This sliding conductor carries 2,000 A pulses from an M6 cable lug to a 3 mm welding needle; 400 are needed a year, each at most 130 g, for a channel 10.6 mm square. With x to the right and z up from its centre line, and y forward from the case's rear face, the lug sits on the right side at y −11.5; a guide rail 7 wide lies on z 3.8 from y 47.5 to 87.5 with M2 screws at y 52.5 and 82.5; a plastic striker with a 6.95 mm tongue sits on the same level behind it, with an M2 screw at y 44. From the striker a spring 6 mm across, its axis at z 8.5, runs back to a seat that can move as far as y 11. The needle enters at (−2.2, 116, −1), slants 15 degrees to the left going forward, needs up to 16 mm of depth and pushes back with 100 N, and after 5 mm of rearward travel the bar must stop on a case sill whose front face is at y 103.5 and top at z −3.8; the sill's rear face is at y 97.5, with rounded corners that reach back to y 94.5.

Resistance and mass pull against each other here. Copper 10 mm square gives 24 microhm from lug to needle and weighs about 108 g. It is also a stock section, so only the ends and features are milled. An M6 thread across it leaves 2 mm of metal each side. Nickel plating keeps the contact faces from tarnishing.

A groove 7.12 mm wide and 1.2 mm deep takes rail and striker; the rail is pushed against one wall to align it. The groove runs on back to y 11, which leaves 1.7 mm under the spring instead of 0.5.

The needle bore is reamed to 3.04 mm to allow for plating, and the front face is cut square to it. With the needle 1 mm below centre, its M3 set screw has 4.5 mm of copper above the needle instead of 3.5.

A notch 1.5 mm deep underneath, from y 94.2 to 108.5, straddles the sill. Its front end meets the sill after exactly 5 mm.

The part in build123d (millimetres):

```python
"""Right bar."""

from math import radians, tan
from build123d import *

LENGTH = 103.5
RUN = 0.3
GROOVE_R = 3
BAR_X, BAR_W, BAR_H, BAR_REAR, BAR_R, BAR_EDGE = 9, 10, 10, -18, 1, 0.3
TERMINAL_D = 6
TERMINAL_Y = -11.5
STROKE, SILL_Y, SILL_H = 5, 97.5, 1.5  # a step under each bar stops on a sill at the front of its channel
STEP_YS = (SILL_Y - GROOVE_R - RUN, LENGTH + STROKE)
NEEDLE_X, BAR_FRONT, NEEDLE_DROP, NEEDLE_ANGLE = 6.8, 116, 1, 15  # mouth and slant of the bore
BORE_D, BORE_DEPTH, BORE_PILOT, BORE_DRILLED, BORE_MOUTH = 3.04, 16, 2.8, 16.5, 3.4  # reamed, 3.03 once plated
GRUB_D = 3
GRUB_PITCH = 0.5
GRUB_BACK = 4.5
GRUB_THREAD = 5.4
GRUB_DEPTH = 6.2
GRUB_CORE = GRUB_D - GRUB_PITCH
RAIL_W = 7
RAIL_L = 40
RAIL_PITCH = 15
RAIL_Y = 47.5
RAIL_SINK = 1.2
GUIDE_PLAY = 0.12  # room beside rail and carriage; each is pushed against one wall as it is screwed down
M2 = 2
M2_CORE = 1.6
M2_THREAD = 5.1
M2_DRILLED = 5.9
RAIL_YS = [RAIL_Y + RAIL_L / 2 + k * RAIL_PITCH for k in (-1, 1)]  # the end holes; the carriage covers the middle one
ADJUSTER_OUT = 3
ADJUSTER_L = 20
FORCE_OUT = 3
SOCKET_DEPTH = 3
STRIKER_L = 7.5
STRIKER_HOLE_Y = 4
STRIKER_Y = RAIL_Y - STRIKER_L
BAR_SCREWS = [(0, y) for y in (STRIKER_Y + STRIKER_HOLE_Y, *RAIL_YS)]
SEAT_Y = ADJUSTER_L - ADJUSTER_OUT - SOCKET_DEPTH
RAIL_GROOVE = (0, RAIL_W + GUIDE_PLAY, SEAT_Y - FORCE_OUT, RAIL_Y + RAIL_L + GROOVE_R, RAIL_SINK)  # in the bar: aligns the rail, clears the spring
UP = (Align.CENTER, Align.CENTER, Align.MIN)


def room(x, width, y0, y1, radius):
    with BuildSketch() as plan:
        with Locations(*{(s * x, (y0 + y1) / 2) for s in (1, -1)}):
            RectangleRounded(width, y1 - y0, radius)
    return plan.sketch


def needle_way(side):
    return Vector(0, 1).rotate(Axis.Z, side * NEEDLE_ANGLE)


def in_bore(side, depth):
    """A point on the needle's axis, in its bar's frame."""
    return Vector(side * (NEEDLE_X - BAR_X), BAR_FRONT, -NEEDLE_DROP) - needle_way(side) * depth


def bar_outline(side):
    half, slope = BAR_W / 2, tan(radians(NEEDLE_ANGLE))
    front = [(x, BAR_FRONT + (x + BAR_X - NEEDLE_X) * slope) for x in (half, -half)]  # square to the needle
    with BuildSketch() as outline:
        Polygon((-half, BAR_REAR), (half, BAR_REAR), *front, align=None)
        fillet(outline.vertices(), BAR_R)
        if side < 0:
            mirror(about=Plane.YZ, mode=Mode.REPLACE)
    return outline.sketch


side = 1

outline = bar_outline(side)
with BuildPart() as bar:
    extrude(outline, BAR_H / 2, both=True)
    levels = bar.edges().group_by(Axis.Z)
    chamfer(levels[0] + levels[-1], BAR_EDGE)
    bed = Pos(Z=BAR_H / 2 - RAIL_SINK)
    extrude(bed * room(*RAIL_GROOVE[:4], GROOVE_R), RAIL_SINK, mode=Mode.SUBTRACT)
    with Locations(bed), Locations(*BAR_SCREWS):
        CounterBoreHole(M2_CORE / 2, M2 / 2, M2_THREAD, M2_DRILLED)
    with Locations((0, sum(STEP_YS) / 2, -BAR_H / 2)):
        Box(BAR_W, STEP_YS[1] - STEP_YS[0], SILL_H, align=UP, mode=Mode.SUBTRACT)
    with Locations(Plane((0, TERMINAL_Y, 0), z_dir=(1, 0, 0))):
        Hole(TERMINAL_D / 2)
    with Locations(Plane(in_bore(side, 0), z_dir=needle_way(side))):
        CounterSinkHole(BORE_D / 2, BORE_MOUTH / 2, BORE_DEPTH, 90)
        Hole(BORE_PILOT / 2, BORE_DRILLED)
    with Locations(in_bore(side, GRUB_BACK) + (0, 0, NEEDLE_DROP + BAR_H / 2)):
        CounterBoreHole(GRUB_CORE / 2, GRUB_D / 2, GRUB_THREAD, GRUB_DEPTH)

result = bar.part
```
